The ratings of a power supply go on top of its steel case, where a technician reads them before fitting it. The case slides in a close bay, so the label lies in a recess 0.4 mm deep and must stay below its rim.

The recess floor spans x 94 to 164.4 and y 5.4 to 69.8, measured from the case's front and latch side. Its corners have a 1.5 mm radius and its walls slope at 45 degrees. Two smaller labels share it and fill the strip up to y 18. Leave a visible gap to them and to the walls, since labels are placed by hand.

The case gets warm, up to about 70 °C, and the print must last as long as the unit. 100,000 a year.

Polyester film, 0.1 mm thick with adhesive on the back, bears the warmth and lies 0.3 mm below the recess's rim, so the bay doesn't rub it. A steel-rule die cuts the outline.

The label is 68.4 x 49 mm, nearly all the floor that the two smaller labels leave. It spans x 95 to 163.4 and y 19.8 to 68.8. That leaves at least 1.8 mm to the neighbouring labels, and 1 mm to the foot of the sloping walls. An edge that climbed a wall would lift. Placing by hand strays by about 0.5 mm and the die's cut by another 0.2 mm or so, 0.7 mm together, so 0.3 mm is left at the walls. A label of 69.5 x 50.8 mm, even if centred, would lie only 0.45 mm from the front and rear walls and could climb one by 0.25 mm. A neighbouring label can stray as far toward this one, 1.4 mm in all, which still leaves a gap of 0.4 mm between them.

The corners have a 1.5 mm radius, which follows the recess and gives no sharp tip to peel.

CAD program (CadQuery, mm):

```python
"""Rating label."""

import cadquery as cq

LABEL_T = 0.1
LABELS = {"rating": (95, 163.4, 19.8, 68.8), "shock": (77, 91.7, 38.6, 69.4), "heat": (72, 91.7, 18.2, 38.2),
          "efficiency": (97, 112.3, 6.3, 18), "inspection": (118.3, 163.7, 6.3, 15.8)}

name = "rating"

x0, x1, y0, y1 = LABELS[name]
label = (
    cq.Workplane("XY")
    .center((x0 + x1) / 2, (y0 + y1) / 2)
    .rect(x1 - x0, y1 - y0)
    .extrude(LABEL_T)
    .edges("|Z")
    .fillet(1.5)
)

result = label
```
